A horizontal gear wheel turns just above a cabinet's steel top plate, beneath a swinging beam, in a spray booth. The wheel needs a fixed guard round it against paint and fingers. Heights are from the top plate, and angles from the X axis about the wheel's axis.

- The wheel's teeth reach a radius of 183 mm. Fixed stop blocks inside reach 182 mm.
- The beam's round hub, 405 mm across, passes over at a height of 66 mm.
- A pinion of 78 mm across its tips meshes at 90°, its axis 216 mm out. A separate hood, 132 mm wide inside, covers it from 186 mm out.
- Two 8 mm hoses lie side by side on the plate at 120° and run in to the centre, 16.5 mm wide together. Water must be able to drain the same way.
- 120 a year.

The guard has to fill the height under the beam without touching it, and let a pinion and two hoses through. It is a strip of 2 mm DC01, laser-cut flat with its hose slot and then rolled, so it needs no tooling of its own. It is welded to the top plate.

The outer radius is 192 mm. That leaves 7 mm between its inner face and the wheel's teeth, and keeps it under the hub's 202 mm radius, which roofs it over. At 63 mm high it clears the beam by 3 mm.

The ring is open for 120 mm at the pinion. The hood is wider than that, 132 mm inside, and begins about 4 mm outside the cut ends. At 120° a slot of 18 x 10 mm in the lower edge passes both hoses and drains the inside.

The part in FreeCAD (millimetres):

```python
"""Shroud."""

import math

import FreeCAD as App
import Part
from FreeCAD import Vector

SHEET = 2
HOSE_WAY_ANGLE, HOSE_WAY_W, HOSE_WAY_H = 120, 18, 10  # the slot in the lower edge for both hoses, which also drains the inside
SHROUD_R, SHROUD_H, SHROUD_GAP = 192, 63, 120


def polar(radius, angle):
    return Vector(radius * math.cos(math.radians(angle)), radius * math.sin(math.radians(angle)), 0)


def hose_way(radius):
    slot = Part.makeBox(radius + 1, HOSE_WAY_W, HOSE_WAY_H, Vector(0, -HOSE_WAY_W / 2, 0))
    return slot.rotated(Vector(0, 0, 0), Vector(0, 0, 1), HOSE_WAY_ANGLE)


opening = math.degrees(math.asin(SHROUD_GAP / 2 / SHROUD_R))
start, end = 90 + opening, 450 - opening
inner_r = SHROUD_R - SHEET

profile = Part.Wire([
    Part.Arc(polar(SHROUD_R, start), polar(SHROUD_R, 270), polar(SHROUD_R, end)).toShape(),
    Part.LineSegment(polar(SHROUD_R, end), polar(inner_r, end)).toShape(),
    Part.Arc(polar(inner_r, end), polar(inner_r, 270), polar(inner_r, start)).toShape(),
    Part.LineSegment(polar(inner_r, start), polar(SHROUD_R, start)).toShape(),
])
shroud = Part.Face(profile).extrude(Vector(0, 0, SHROUD_H))
shroud = shroud.cut(hose_way(SHROUD_R))

result = shroud
Part.show(result)
```
